A current collector presses a brush on a cart wheel that is live at 36 V. Design the fixed block that guides it and keeps it electrically apart from the cart, 160 a year. Take as datum the block's face toward the wheel, at the axle's height. Two brass guide bushes, 16 mm outside, lie square to that face, 25 mm above and below the datum, and need about 40 mm of length. A steel arm 70 mm wide passes over the block, its underside 55 mm above the datum. It has two 9 mm holes, 23 mm to each side and 20 mm behind the face. Two springs push back on the bushes with 75 N together. Metal dust and damp are about.

If the block itself insulates, no sleeves or washers are needed under its screws. Phenolic laminate is strong enough to hold threads and press fits, and at 160 a year it is simply milled from sheet, reamed and tapped.

The block measures 110 x 70 x 40 mm. The 110 mm bring its upper end to the arm, and its width matches the arm's. Two 16 mm holes, 50 mm apart, take the bushes with a press fit along nearly the full 40 mm.

Two M8 threads, 20 mm deep, enter the upper end at 23 mm to each side. They pass beside the upper bush with more than 10 mm of laminate between, so the live bush and the screws on the cart's side stay apart. The load of 75 N is small for either joint.

The model, in OpenSCAD:

```openscad
// Guide block, lying on its face toward the wheel: the origin is the datum, x points up and z away from the wheel.

$fn = 96;

PITCH = [[3, 0.5], [4, 0.7], [5, 0.8], [6, 1], [8, 1.25], [10, 1.5], [12, 1.75], [16, 2]];
CORE = [[3, 2.5], [4, 3.3], [5, 4.2], [6, 5], [8, 6.8], [10, 8.5], [12, 10.2], [16, 14]];
ARM_W = 70;
BLOCK_L = 110;
BLOCK_H = 40;
BLOCK_BOLT_U = 23;
GUIDE_PITCH = 50;
GUIDE_OD = 16;
eps = 0.01;

// A blind thread, drilled three pitches deeper.
module tapped(d, depth) {
    drilled = depth + 3 * lookup(d, PITCH);
    translate([0, 0, -depth])
        cylinder(d = d, h = depth + eps);
    translate([0, 0, -drilled])
        cylinder(d = lookup(d, CORE), h = drilled);
}

BLOCK_THREAD = 20;

// insulates the collector from the cart
module block() {
    difference() {
        translate([-BLOCK_L / 2, -ARM_W / 2, 0])
            cube([BLOCK_L, ARM_W, BLOCK_H]);
        for (side = [-1, 1]) {
            translate([side * GUIDE_PITCH / 2, 0, -eps])
                cylinder(d = GUIDE_OD, h = BLOCK_H + 2 * eps);
            translate([BLOCK_L / 2, side * BLOCK_BOLT_U, BLOCK_H / 2])
                rotate([0, 90, 0])
                    tapped(8, BLOCK_THREAD);
        }
    }
}

block();
```
